An energy chain lies along the outer side of an 835 mm linear module, and needs a tray.

1. Chain: 55 mm wide, 36 high, 0.84 kg without cables. Its fixed end is at the module's drive end, and takes two M4 screws from above, 12 mm from that end and 30 apart.
2. At full stroke its lower run reaches 892 mm from the drive end.
3. The module's side is flat, with five M4 threads 12 mm above the mounting surface, the first at 115 mm from the drive end and the rest at 150 pitch.
4. The tray goes on after the module is bolted down, so its screws must be reached from the outer side.
5. It must be bonded to earth through its fixings.
6. Workshop dust and some coolant.

Quantity: 200 a year.

A channel in 1.5 mm aluminium is stiff enough for the chain, which weighs about 1.5 kg with its cables. It is cut by laser, folded twice and powder coated.

It is 70 mm wide and 26 high. The chain's middle is set 33.5 mm from the module, so the chain runs 4.5 mm off the inner wall and clears the screw heads there, which stand 2.7 mm high with their washers. Serrated washers bite through the coating and earth the tray.

Both walls have the same five upright slots, 12 x 5 mm. The inner ones take the screws and leave a few millimetres to set the height; the key passes through the outer ones.

Two holes in the floor take clinch nuts for the chain's end, as the sheet is too thin for a thread. The nuts stand 2 mm below the floor, which is drawn level with the mounting surface. Where that surface runs on under the tray, the tray is set 4 mm higher in its slots: through the chain's 5 mm floor and the sheet, the chain's M4 x 10 screws end 3.5 mm below the tray. The slots allow 5 mm; 2 mm higher in the walls they would allow only 3, and the screws would meet the surface 0.5 mm too soon. The chain's bend must keep its height, so the designer of the bracket at its moving end is asked for upright slots that let it rise by 4 mm too. A small hole near the other end lets coolant out, and the walls' corners are cut off.

The tray ends with the module, so at full stroke the last 57 mm of the lower run has no floor under it.

The part in FreeCAD (millimetres):

```python
"""X tray."""

import FreeCAD as App
import Part
from FreeCAD import Vector

CLEAR = {3: 3.4, 4: 4.5, 5: 5.5, 6: 6.6}
X_LENGTH = 835
SHEET_T = 1.5
X_TRAY_L, TRAY_W, TRAY_H, TRAY_R = X_LENGTH, 70, 26, 8
X_TRAY_SLOT, X_TRAY_SLOT_Z, X_TRAY_DRAIN = (12, 5), 11, (791, 12.5)  # the tray can rise 5 mm, to clear its nuts and the chain's screws
X_TRAY_SCREWS = tuple(range(115, X_TRAY_L, 150))  # M4 in the plain side
CHAIN_SCREW_Y = 15
CHAIN_SCREW_X = 12
CHAIN_IN_TRAY = 33.5
CLINCH_HOLE = 5.4
BOTH = (-1, 1)


def drilled(points, d, depth):
    return [Part.makeCylinder(d / 2, depth, Vector(x, y, 0)) for x, y in points]


def slot(x, z, length, width):
    """An upright slot through both walls."""
    r = width / 2
    h = length / 2 - r
    a, b = Vector(x - r, 0, z - h), Vector(x + r, 0, z - h)
    c, d = Vector(x + r, 0, z + h), Vector(x - r, 0, z + h)
    wire = Part.Wire([
        Part.Arc(a, Vector(x, 0, z - length / 2), b).toShape(),
        Part.LineSegment(b, c).toShape(),
        Part.Arc(c, Vector(x, 0, z + length / 2), d).toShape(),
        Part.LineSegment(d, a).toShape(),
    ])
    return Part.Face(wire).extrude(Vector(0, TRAY_W, 0))


def round_bottom(shape, radius):
    """Rounds the two long edges at the bottom."""
    edges = [e for e in shape.Edges if e.Length > X_TRAY_L - 1 and e.CenterOfMass.z < TRAY_H / 2]
    return shape.makeFillet(radius, edges)


BEND = 2 * SHEET_T


def chain_screws(x):
    return [(x + CHAIN_SCREW_X, CHAIN_IN_TRAY + s * CHAIN_SCREW_Y) for s in BOTH]


X_TRAY_NUTS = chain_screws(0)
X_TRAY_RIM = [(0, TRAY_H - TRAY_R), (TRAY_R, TRAY_H), (X_TRAY_L - TRAY_R, TRAY_H), (X_TRAY_L, TRAY_H - TRAY_R)]
X_TRAY_SLOTS = [(x, X_TRAY_SLOT_Z) for x in X_TRAY_SCREWS]


def tray(rim, nuts):
    """The channel; rim is the top of its walls in side view."""
    corners = [Vector(x, 0, z) for x, z in [(0, 0), *rim, (X_TRAY_L, 0), (0, 0)]]
    outside = Part.Face(Part.makePolygon(corners)).extrude(Vector(0, TRAY_W, 0))
    inside = Part.makeBox(X_TRAY_L, TRAY_W - 2 * SHEET_T, TRAY_H, Vector(0, SHEET_T, SHEET_T))
    channel = round_bottom(outside, BEND).cut(round_bottom(inside, BEND - SHEET_T))
    return channel.cut(drilled(nuts, CLINCH_HOLE, SHEET_T))


piece = tray(X_TRAY_RIM, X_TRAY_NUTS)
piece = piece.cut([slot(x, z, *X_TRAY_SLOT) for x, z in X_TRAY_SLOTS])
piece = piece.cut(drilled([X_TRAY_DRAIN], CLEAR[4], SHEET_T))

result = piece
Part.show(result)
```
